A cabinet bed stands on two upright ends, and this is the left one; 1,000 are needed a year. It carries up to 1,700 N from the floor panel on its top edge to two M10 feet with 30 mm studs. Measured from the middle of its lower edge, which is 12 mm above the ground, the floor lies at 267 mm and has 7 mm bolt holes 200 mm to front and rear. The feet stand at ±225 mm in nut plates 50 × 20 × 2 mm, whose upper faces lie at 4 mm and whose 12 mm collars point up; each plate has two screws, 34 mm apart. Inside, a 22 mm thick back rail meets it 233 mm to the rear, with bolts at heights of 122 and 202 mm. A drawer slide bolts on with M4 at 124 mm to the front and 136 mm to the rear, at 40 mm height, and must reset up to 10 mm lower after levelling. Outside, posts need screws at ±261 mm, 50 and 197 mm up, and a tray rail needs four at 237 mm, ±60 and ±165 mm from the middle. Indoor humidity varies.

The panel has to join six neighbours and pass 1,700 N to two points. I make it from edge-glued acacia, 544 × 267 × 25 mm, with the grain from front to rear. The post screws are then only 147 mm apart across the grain, so it can swell without splitting.

The floor's bolts enter the top edge and meet cross dowels in 10.2 mm holes, 28 mm down; threads cut in the wood would strip. Two notches, 64 mm long and 4 mm high, seat the nut plates. Each plate spreads 850 N over about 880 mm², or 1 MPa.

The slide's bolts run in upright slots, 7 mm wide with 10 mm between end centres, which gives the reset. Post and tray rail screws are countersunk from inside, clear of the slide and hidden from view. The router cuts slots, notches and face holes in one setting; a jig guides the edge holes.

The model, in CadQuery:

```python
"""Left base end. Edge-glued panel, its inner face on top."""

import cadquery as cq

EASE = 1.5
SCREW_D, SCREW_CLEAR, PILOT = 4, 4.5, 2.8  # countersunk wood screws
BOLT_CLEAR = 7
BARREL_HOLE = 10.2
BARREL_IN = 28
PASS = 2  # room between pieces that pass each other
HINGE_Z = 279
BASE_D = 544
BASE_Y = 18
BASE_Z = 12
END_T = 25
BASE_H = HINGE_Z - BASE_Z
POST_T = 22
POST_H = 247
TRAY_RAIL_T = 20
POST_AT, POST_SCREWS, TRAY_RAIL_SCREWS = (BASE_D - POST_T) / 2, (50, 197), (-165, -60, 60, 165)
BASE_BACK_AT = 233
BASE_BACK_T = 22
BASE_BACK_BOLTS = (65, 145)
FLOOR_BOLT_AT, LEVELLER_AT, LEVELLER_H, LEVELLER_STUD = 200, 225, 14, 30
NUT_PLATE_T = 2
NUT_PLATE_HOLES = 34
COLLAR_D = 12
NOTCH, NOTCH_TOP = (64, 16, 5.5), LEVELLER_H + NUT_PLATE_T - BASE_Z  # length, height and corner radius of the cut for a nut plate
PIVOT_IN = TRAY_RAIL_T / 2  # the trays turn about a line inside the rail, and rise flush with it
PIVOT_Z = BASE_Z + POST_H - PIVOT_IN
SLIDE_HOLES = (-130, 130)
BASE_SLIDE_Z = 52
SLOT_W, SLOT_SHIFT = 7, 10  # once the base is levelled, its slides are reset in these slots so that the castors stand
SUPPORT_L = 432
SUPPORT_T = 18
SUPPORT_BACK = BASE_Y + BASE_BACK_AT - BASE_BACK_T / 2
STAGGER = SUPPORT_T + PASS  # each stage stands so far ahead of the one before
STAGE_Y = [SUPPORT_BACK - SUPPORT_L / 2 - k * STAGGER for k in range(5)]
SIDES = (-1, 1)

SLOTS = [(STAGE_Y[0] - BASE_Y + y, BASE_SLIDE_Z - SLOT_SHIFT / 2 - BASE_Z) for y in SLIDE_HOLES]

# A board on z = 0, eased round its upper face.
end = (
    cq.Workplane("XY")
    .box(BASE_D, BASE_H, END_T, centered=(True, False, False))
    .faces(">Z")
    .edges()
    .chamfer(EASE)
)

# Slots, countersunk screw holes and bolt holes through the thickness
end = (
    end.copyWorkplane(cq.Workplane("XY", origin=(0, 0, END_T)))
    .pushPoints(SLOTS)
    .slot2D(SLOT_SHIFT + SLOT_W, SLOT_W, 90)
    .cutThruAll()
    .pushPoints([(s * POST_AT, y) for s in SIDES for y in POST_SCREWS] + [(x, PIVOT_Z - BASE_Z) for x in TRAY_RAIL_SCREWS])
    .cskHole(SCREW_CLEAR, 2 * SCREW_D, 90)
    .pushPoints([(BASE_BACK_AT, BASE_H - y) for y in BASE_BACK_BOLTS])
    .hole(BOLT_CLEAR)
    .pushPoints([(s * FLOOR_BOLT_AT, BASE_H - BARREL_IN) for s in SIDES])
    .hole(BARREL_HOLE)
)

# Floor bolts, down from the top edge
end = (
    end.copyWorkplane(cq.Workplane("ZX", origin=(0, BASE_H, END_T / 2)))
    .pushPoints([(0, s * FLOOR_BOLT_AT) for s in SIDES])
    .hole(BOLT_CLEAR, BARREL_IN + 12)
)

# Notches for the nut plates
notches = (
    cq.Workplane("XY")
    .pushPoints([(s * LEVELLER_AT, NOTCH_TOP - NOTCH[1] / 2) for s in SIDES])
    .rect(NOTCH[0], NOTCH[1])
    .extrude(END_T)
    .edges("|Z")
    .fillet(NOTCH[2])
)
end = end.cut(notches)

# Leveller studs and nut plate screws, up from the notches
end = (
    end.copyWorkplane(cq.Workplane("XZ", origin=(0, NOTCH_TOP, END_T / 2)))
    .pushPoints([(s * LEVELLER_AT, 0) for s in SIDES])
    .hole(COLLAR_D + 0.5, LEVELLER_STUD)
    .pushPoints([(s * LEVELLER_AT + t * NUT_PLATE_HOLES / 2, 0) for s in SIDES for t in SIDES])
    .hole(PILOT, 24)
)

result = end
```
